A shelf in a circuit breaker's drive housing carries two capacitors, with the terminal strip on its front. Measure x from the neighbour on the operator's right, a steel partition, y forward from the rear wall, and heights from the shelf's top.

- A steel side plate stands at x = 188.
- Capacitors: 0.85 kg each, 76.9 mm in diameter, upright at (46, 49) and (134, 49). Each has an M12 stud pointing down, in an insulating collar 16 mm across that reaches 1.8 mm below the top. A nylon nut goes on from below.
- Terminal rail: 35 x 144 mm, level, its back at y = 104, centred at x = 110 and 36 mm below the top. M5 screws at x = 60 and 160, driven from the front.
- A 10 mm post for tying cables stands at (90, 94).
- A hand lever for closing the breaker, 28 mm wide, swings up below and in front of the shelf at x = 2 to 30. It rises to 62 mm below the top, and the bar put into its end goes higher.
- The drive shakes the housing at each of 10,000 operations.
- 1,200 a year.

Shelf and rail support are one sheet with one bend: a top 104 mm deep and an apron 60 mm high. The apron takes the rail and also stiffens the shelf's only free edge. The other three edges are welded to partition, rear wall and side plate.

The two capacitors weigh only 1.7 kg, or 17 N, but the drive's jolts multiply that. At an assumed 20 g, up or down, each loads the sheet with 167 N. Take a strip 60 mm wide beside the hole, held only at rear wall and apron: 167 x 104 / 4 = 4,340 N mm on 40 mm³ is 109 MPa, less than half of the 235 MPa at which S235 yields. So strength is no concern, unless the first housing shows much harder jolts. The sheet is 2 mm S235 because the insulating collars reach 1.8 mm down: the nut then clamps the steel, and not the end of the collar. The holes are 16.3 mm for collars of 16.

The rail's screws go into press-in M5 nuts, so nobody has to hold a nut behind the apron. The apron starts at x = 36, clear of the hand lever and just before the rail's end at 38. Up to there the top is cut back by 6 mm too. The cable post stands 3 mm behind the apron, where the bend supports the sheet against a pull.

Laser and brake make it without a die, and it is powder-coated with the housing.

CAD program (FreeCAD, mm):

```python
"""Capacitor deck.

The axes point as in the brief, but the origin is the breaker's: partition, rear wall and shelf top are at x = 104, y = 148 and z = 310.
"""

import math
import FreeCAD as App
import Part
from FreeCAD import Vector

SIDES = (-1, 1)
SIDE_X = 295
PLATE_T = 3
INNER_X = SIDE_X - PLATE_T
WALL_Y = 145
PARTITION_X = 100
PARTITION_T = 4
DECK_Z, DECK_Y, DECK_T, APRON_Z, APRON_X, CAPACITORS = 310, 252, 2, 250, 140, [(150, 197), (238, 197)]
DIN_AT = (214, 274)
DIN_SCREW = 50
CAN_COLLAR_D = 16
CLINCH = {3: (4.2, 6.3, 1.5), 5: (6.4, 8.7, 2), 6: (8.75, 11, 4)}  # hole, body, height


def folded_deck(x0, x1):
    """The bent sheet of deck and apron from x0 to x1. The inside radius is DECK_T."""
    inside, outside = DECK_T, 2 * DECK_T
    bend_y, bend_z = DECK_Y - outside, DECK_Z - outside
    back_y = WALL_Y + PLATE_T

    def at(y, z):
        return Vector(x0, y, z)

    def on_bend(radius):
        return at(bend_y + radius * math.sqrt(0.5), bend_z + radius * math.sqrt(0.5))

    section = Part.Wire([
        Part.makeLine(at(DECK_Y, APRON_Z), at(DECK_Y, bend_z)),
        Part.Arc(at(DECK_Y, bend_z), on_bend(outside), at(bend_y, DECK_Z)).toShape(),
        Part.makeLine(at(bend_y, DECK_Z), at(back_y, DECK_Z)),
        Part.makeLine(at(back_y, DECK_Z), at(back_y, DECK_Z - DECK_T)),
        Part.makeLine(at(back_y, DECK_Z - DECK_T), at(bend_y, DECK_Z - DECK_T)),
        Part.Arc(at(bend_y, DECK_Z - DECK_T), on_bend(inside), at(DECK_Y - DECK_T, bend_z)).toShape(),
        Part.makeLine(at(DECK_Y - DECK_T, bend_z), at(DECK_Y - DECK_T, APRON_Z)),
        Part.makeLine(at(DECK_Y - DECK_T, APRON_Z), at(DECK_Y, APRON_Z)),
    ])
    return Part.Face(section).extrude(Vector(x1 - x0, 0, 0))


deck = folded_deck(PARTITION_X + PARTITION_T, INNER_X)

# room for the hand lever
deck = deck.cut(Part.makeBox(APRON_X - PARTITION_X, 6, DECK_Z - APRON_Z, Vector(PARTITION_X, DECK_Y - 6, APRON_Z)))

for x, y in CAPACITORS:
    deck = deck.cut(Part.makeCylinder((CAN_COLLAR_D + 0.3) / 2, DECK_T, Vector(x, y, DECK_Z - DECK_T)))

for s in SIDES:
    screw = Vector(DIN_AT[0] + s * DIN_SCREW, DECK_Y - DECK_T, DIN_AT[1])
    deck = deck.cut(Part.makeCylinder(CLINCH[5][0] / 2, DECK_T, screw, Vector(0, 1, 0)))

result = deck
Part.show(result)
```
